Half of a round robot's base, from the centre line to the left, needs a smooth, wipeable cover between 64 and 221 mm above the floor, removable from outside. From the robot's axis, with angles from the front: the bottom plate reaches 228 mm at 68 to 73 mm high, save beside the wheel, where a notch 184 mm long, centred on the axle, cuts it back to 152 mm sideways, the deck 232 mm at 215 to 219, and the wheel's outer face 203 mm sideways; M4 threads wait at 52 and 128 degrees, 175 high, and at 39 and 152 degrees, 96 high; 10 mm sonar eyes, in pairs 20 mm apart, look out 206 high at 0, 39 and 160 degrees; two M4 fender screws pass at 65 degrees, 126 and 151 high; leads leave at the front, 108 and 169 high, and a 20 mm socket cap sits at the rear, 140 high. A 132 mm round trim, held from behind by three M3 screws on a 30 mm radius, is sunk in the side 140 high; the cover bears only passing knocks, stays within 250 mm, and 300 are made a year.

At 300 a year a cover this large suits vacuum forming, in 3 mm ABS, painted. The barrel is widest, 245 mm in radius, at 175 mm above the floor and draws in to 231 mm at its foot. A closed ring of that shape would lock on its tool; a half comes off sideways.

At the bottom plate the inner face keeps about 1.3 mm of clearance. The trim sits in a recess 136 mm across with 8 degrees of draft. Its floor is 226 mm out, so the inside stays 20 mm clear of the wheel.

Four countersunk 4.5 mm holes take the cover's own screws flush. The eyes get 12 mm holes. The front lead holes and the 22 mm socket hole are cut by the centre seam, so the cover can leave sideways past them. All holes are drilled in a jig after trimming, since a formed sheet does not repeat closely enough to locate them.

CAD program (CadQuery, mm):

```python
"""Left skirt."""

import math
import cadquery as cq

WALL = 3
SEAM = 0.5
BOND = 0.1  # gap between this cover and the fender screwed over it
SKIRT_R, SKIRT_WIDEST_Z, SKIRT_BULGE_R = 245, 175, 460
SKIRT_Z0, SKIRT_Z1 = 64, 221
RIM_SCREW_ANGLE = 52
TRIM_Z, TRIM_FLOOR_Y, TRIM_RECESS_D, TRIM_DRAFT = 140, 226, 136, 8
TRIM_SCREW_R = 30
FENDER_SCREW_ANGLE = 65
FENDER_SCREW_ZS = (126, 151)
FENDER_SINK_D = 9.2
STRIP_ZS = (108, 169)
STRIP_LEAD_D = 9  # passes the plug of a front lead
SONAR_Z, SONAR_ANGLE, EYE_PITCH, EYE_D = 206, 39, 20, 12
REAR_SONAR_ANGLE = 160
SOCKET_Z, SOCKET_HOLE_D = 140, 22  # charging socket
FOOT_LUG_ANGLES = (39, 152, -152, -39)
TOP_SCREW_Z = 175
FOOT_SCREW_Z = 96
CLEAR = {3: 3.4, 4: 4.5, 5: 5.5, 6: 6.6}


def sin(a):
    return math.sin(math.radians(a))


def cos(a):
    return math.cos(math.radians(a))


def tan(a):
    return math.tan(math.radians(a))


def turn_y(angle):
    return cq.Location((0, 0, 0), (0, 1, 0), angle)


def around(angle, r=0, z=0):
    """A place at that angle from the front, with its x pointing outward."""
    return cq.Location((0, 0, 0), (0, 0, 1), 180 + angle) * cq.Location((r, 0, z))


def corners(angle):
    return [angle, 180 - angle, angle - 180, -angle]


SONAR_ANGLES = [0, SONAR_ANGLE, -SONAR_ANGLE, REAR_SONAR_ANGLE, -REAR_SONAR_ANGLE]


def skirt_r(z, w=0):
    """Radius of the base at height z, w under its skin."""
    return SKIRT_R - SKIRT_BULGE_R + math.sqrt((SKIRT_BULGE_R - w) ** 2 - (z - SKIRT_WIDEST_Z) ** 2)


def drum(w, z0=SKIRT_Z0 - 30, z1=SKIRT_Z1 + 30):
    """The barrel of the base, w under its skin."""
    start, middle, end = [(skirt_r(z, w), z) for z in (z0, (z0 + z1) / 2, z1)]
    return (
        cq.Workplane("YZ")
        .moveTo(0, z0)
        .lineTo(*start)
        .threePointArc(middle, end)
        .lineTo(0, z1)
        .close()
        .revolve(360, (0, 0, 0), (0, 1, 0))
    )


def skirt_body(w):
    """The barrel with the round recess for the side trim."""
    r, depth = TRIM_RECESS_D / 2 + w * tan(45 - TRIM_DRAFT / 2), 30
    recess = cq.Solid.makeCone(
        r, r + depth * tan(TRIM_DRAFT), depth, cq.Vector(0, w - TRIM_FLOOR_Y, TRIM_Z), cq.Vector(0, -1, 0)
    )
    return (
        drum(w)
        .cut(cq.Workplane(obj=recess))
        .edges()
        .filter(lambda e: e.geomType() == "BSPLINE")
        .fillet(WALL + 1 - w)
    )


def on_barrel(angle, z, w):
    """A place w under the base's skin that looks out square to it."""
    tilt = math.degrees(math.asin((z - SKIRT_WIDEST_Z) / (SKIRT_BULGE_R - w)))
    return around(angle, skirt_r(z, w), z) * turn_y(90 - tilt)


FENDER_SCREWS = [on_barrel(s * FENDER_SCREW_ANGLE, z, -BOND - WALL) for s in (1, -1) for z in FENDER_SCREW_ZS]
SKIRT_SCREWS = [on_barrel(a, z, 0) for z, angles in ((TOP_SCREW_Z, corners(RIM_SCREW_ANGLE)), (FOOT_SCREW_Z, FOOT_LUG_ANGLES)) for a in angles]
TRIM_SCREWS = [(TRIM_SCREW_R * sin(a), TRIM_Z + TRIM_SCREW_R * cos(a)) for a in (0, 120, 240)]
EYES = [around(a, SKIRT_R, SONAR_Z) * cq.Location((0, s * EYE_PITCH / 2, 0)) * turn_y(90) for a in SONAR_ANGLES for s in (-1, 1)]
STRIP_LEADS = [around(0, SKIRT_R, z) * turn_y(90) for z in STRIP_ZS]
SKIRT_HOLES = [(EYES, EYE_D), (STRIP_LEADS, STRIP_LEAD_D), (FENDER_SCREWS, CLEAR[4]),
               ([around(180, SKIRT_R, SOCKET_Z) * turn_y(90)], SOCKET_HOLE_D)]


def make_left_skirt():
    skirt = (
        cq.Workplane("XY")
        .box(600, 300, SKIRT_Z1 - SKIRT_Z0, centered=(True, False, False))
        .translate((0, -300 - SEAM / 2, SKIRT_Z0))
        .intersect(skirt_body(0))
        .cut(skirt_body(WALL))
    )
    for places, d in SKIRT_HOLES:
        skirt = skirt.pushPoints(places).hole(d, 15)
    skirt = skirt.pushPoints(SKIRT_SCREWS).cskHole(CLEAR[4], FENDER_SINK_D, 90, 2 * WALL)
    trim_holes = (
        cq.Workplane("XZ", origin=(0, -TRIM_FLOOR_Y, 0))
        .pushPoints(TRIM_SCREWS)
        .circle(CLEAR[3] / 2)
        .extrude(-2 * WALL)
    )
    return skirt.cut(trim_holes)


result = make_left_skirt()
```
